A long lead screw turns inside a hollow rod that slides but doesn't turn. Without support its free end would whip and rattle against the rod. Design the ring that steadies it.

The rod's bore is 22 mm, drawn stainless tube. The ring sits on a steel sleeve at the screw's end, 16 mm across, with 10.25 mm of length between a washer 21 mm across and a flange 19 mm across. The sleeve turns at up to 128 rpm, while the rod slides past at up to 8.5 mm/s. No thrust reaches the ring, only the screw's sideways push. It runs in grease, from -15 to +55 °C. During assembly the rod is passed over it from the flange's end. We need 6,000 a year.

The ring rubs on two steel faces, turning on one and sliding on the other, under almost no load. Acetal does that quietly, and it is a simple shape to mould.

It is 21.5 mm outside, which leaves 0.25 mm a side in the rod, and 16.25 mm at its narrowest inside. So it floats on both and can turn with whichever drags more. At 10 mm long it has 0.25 mm of end play between washer and flange.

The mould parts at the wide end, and both surfaces taper by 0.6 degrees. Over 10 mm that takes about 0.2 mm off the outside diameter and opens the bore by as much at the other end. The outside is therefore largest at one end and the bore tightest at the other, and both still guide.

The slim end has a 0.6 mm chamfer and faces the flange, so that the rod finds its way over it. The gate is in the rim.

The ring can't by itself keep a washer 21 mm across off the rod. Its wall is 2.52 mm thick, so a sideways push can bring the sleeve 11 - 2.52 - 8 = 0.48 mm off the rod's centre. Washer and sleeve have holes of 8.4 and 8.1 mm on an M8 screw, which can put the washer another 0.25 mm out. Its edge then reaches 10.5 + 0.48 + 0.25 = 11.23 mm, and the rod's wall is at 11 mm, so steel can knock on steel at every turn. A thicker ring is no cure: it could leave only 0.25 mm of slack a side in all, of which the taper takes 0.1 mm, and the rest is too little for two running fits in a drawn tube. So the washer's designer is asked to turn it down to 20 mm across, which leaves 0.27 mm clear and still holds the ring. The ring needs no change for that.

CAD program (CadQuery, mm):

```python
"""Tip guide. Steadies the screw's tip in the rod; it floats on its sleeve and carries no thrust."""

from math import radians, tan
import cadquery as cq


def lean(length, angle):
    return length * tan(radians(angle))


GUIDE_DRAFT = 0.5
TIP_GUIDE_D = 21.5
TIP_L = 10
TIP_SLEEVE_D = 16
TIP_PLAY = 0.25
TIP_CHAMFER = 0.6

draft = 1.2 * GUIDE_DRAFT
slim, bore = 2 * lean(TIP_L, draft), TIP_SLEEVE_D + TIP_PLAY
top_r = (TIP_GUIDE_D - slim) / 2

guide = (
    cq.Workplane("XZ")
    .polyline([
        ((bore + slim) / 2, 0),
        (TIP_GUIDE_D / 2, 0),
        (top_r + lean(TIP_CHAMFER, draft), TIP_L - TIP_CHAMFER),
        (top_r - TIP_CHAMFER, TIP_L),
        (bore / 2, TIP_L),
    ])
    .close()
    .revolve(360, (0, 0, 0), (0, 1, 0))
)

result = guide
```
